A laboratory table frame comes apart at the top of its four legs. This part is the upper half of that joint, fixed for good under the frame's pressurised steel tubes. At four per frame we need 1,200 a year.

The tube above is 101.6 mm wide with 8 mm corner radii, and its floor is 4.76 mm thick with air at 5.5 bar behind it. That floor must not be drilled. The tube's end plate hangs 2.4 mm below it, with a weld seam; the plate's inner face is 34 mm from the leg's axis.

From below comes the leg's plate, 6 mm thick, with four 8 mm holes at 72 × 40 mm centred on the leg. The 72 mm runs across the tube. M6 × 16 screws with 1.6 mm washers go through it. The leg plate must sit 20 mm below the tube.

Each joint carries 750 N from the top and at most 160 N of frame weight. There is no cross brace at the front, so the joint also resists sideways knocks.

The screws need thread, but the tube's floor is a pressure wall. The pad supplies that thread: an S235 plate, 86 × 56 × 20 mm, laser cut and welded under the tube.

Its 20 mm fills the given distance and makes room for blind holes. The screws enter 16 − 6 − 1.6 = 8.4 mm. The M6 threads are 12 mm deep and the drill stops at 15 mm, so 5 mm of solid steel always remains under the chamber.

The width of 86 mm covers the tube's flat underside, 101.6 − 16 = 85.6 mm, and leaves 7 mm from the screw centres to the edge. Lengthwise, 56 mm ends 6 mm short of the end plate, so the pad does not sit on its seam.

The four holes are drilled and tapped in a jig after welding, because heat moves the pads. What scatter remains is taken up by the leg plate's 8 mm holes, 1 mm each way. Threads are masked when the frame is powder coated.

CAD program (OpenSCAD, mm):

```openscad
// Leg pad.

$fn = 96;

PLATE_R = 2;
PAD_W = 86;
PAD_L = 56;
PAD_T = 20;
LEG_SCREW = 6;
LEG_SCREW_GRID = [72, 40];
PAD_TAP_DEPTH = 12;
PAD_DRILL_DEPTH = 15;
eps = 0.01;

module plate(w, h, t, r = PLATE_R) {
    linear_extrude(t)
        offset(r)
            square([w - 2 * r, h - 2 * r], center = true);
}

LEG_SCREW_PLACES = [
    for (x = [-1, 1], y = [-1, 1])
        [x * LEG_SCREW_GRID[0] / 2, y * LEG_SCREW_GRID[1] / 2]
];

module pad() {
    difference() {
        plate(PAD_W, PAD_L, PAD_T);
        for (p = LEG_SCREW_PLACES)
            translate([p[0], p[1], -eps]) {
                cylinder(h = PAD_TAP_DEPTH + eps, d = LEG_SCREW);
                cylinder(h = PAD_DRILL_DEPTH + eps, d = LEG_SCREW - 1);
            }
    }
}

pad();
```
